When a robot's column reaches the end of its turn, a peg under it must push a steel block against a crash buffer.

Heights are measured downward from the floor of the peg's seat in the column, which lies 186 mm from the turning axis:
- The seat is a round recess, 70 mm across and about 5 mm deep, with an M16 thread through its middle, 26 mm long.
- The block's top passes 8 mm down. The walls of its track begin 44 mm down.
- A crash buffer, 40 mm across, stands out of each end of the block. The peg passes over the near one, whose top lies 43 mm down.
- The block is 46.6 mm wide, on the same 186 mm circle.
- In a crash the push is 60 kN, sideways, from either side.
- The peg must be replaceable from below.
- Greasy, enclosed surroundings.

We need 500 a year.

The 60 kN push acts sideways, so I don't want the screw to carry it in shear. A 69.8 mm collar, 6 mm thick, fills the recess and takes the shear there. The M16 screw only has to keep the peg from tipping.

Below the collar the peg is 44 mm thick, nearly as wide as the block. It ends 40 mm down, 3 mm above the near buffer and 4 mm above the track's walls, and so overlaps the block by 32 mm. The push acts about 18 mm below the collar. With the 17.5 mm screw hole, the section there has a modulus of 8,150 mm³, so it sees 60,000 × 18 / 8,150 = 132 MPa. 42CrMo4 carries that easily and stands the blow on its flank.

The screw's head sinks into a 26 mm counterbore, 16 mm deep, so nothing hangs below the peg. Everything is round about one axis, so it is turned from bar, then blackened against rust.

The part in CadQuery (millimetres):

```python
"""Stop peg."""

import cadquery as cq

CLEAR = {3: 3.4, 4: 4.5, 5: 5.5, 6: 6.6, 8: 9, 10: 11, 12: 13.5, 16: 17.5, 20: 22}
SINK = {4: 8, 5: 10, 6: 11, 8: 15, 10: 18, 12: 20, 16: 26, 20: 33}
LUG_D = 44
PEG_L, PEG_COLLAR_D, PEG_COLLAR, PEG_GRIP = 40, 70, 6, 24  # meets the trailing block
EDGE = 0.5

result = (
    cq.Workplane("XY")
    .circle((PEG_COLLAR_D - 0.2) / 2)
    .extrude(PEG_COLLAR)
    .faces(">Z")
    .workplane()
    .circle(LUG_D / 2)
    .extrude(PEG_L - PEG_COLLAR)
    .faces(">Z")
    .workplane()
    .cboreHole(CLEAR[16], SINK[16], PEG_L - PEG_GRIP)
    .edges("%CIRCLE")
    .edges(cq.selectors.RadiusNthSelector(-1))  # both rims of the collar
    .chamfer(EDGE)
    .edges("%CIRCLE")
    .edges(cq.selectors.RadiusNthSelector(0))  # both ends of the screw's clearance hole
    .chamfer(EDGE)
    .edges(">Z")
    .chamfer(EDGE)
)
```
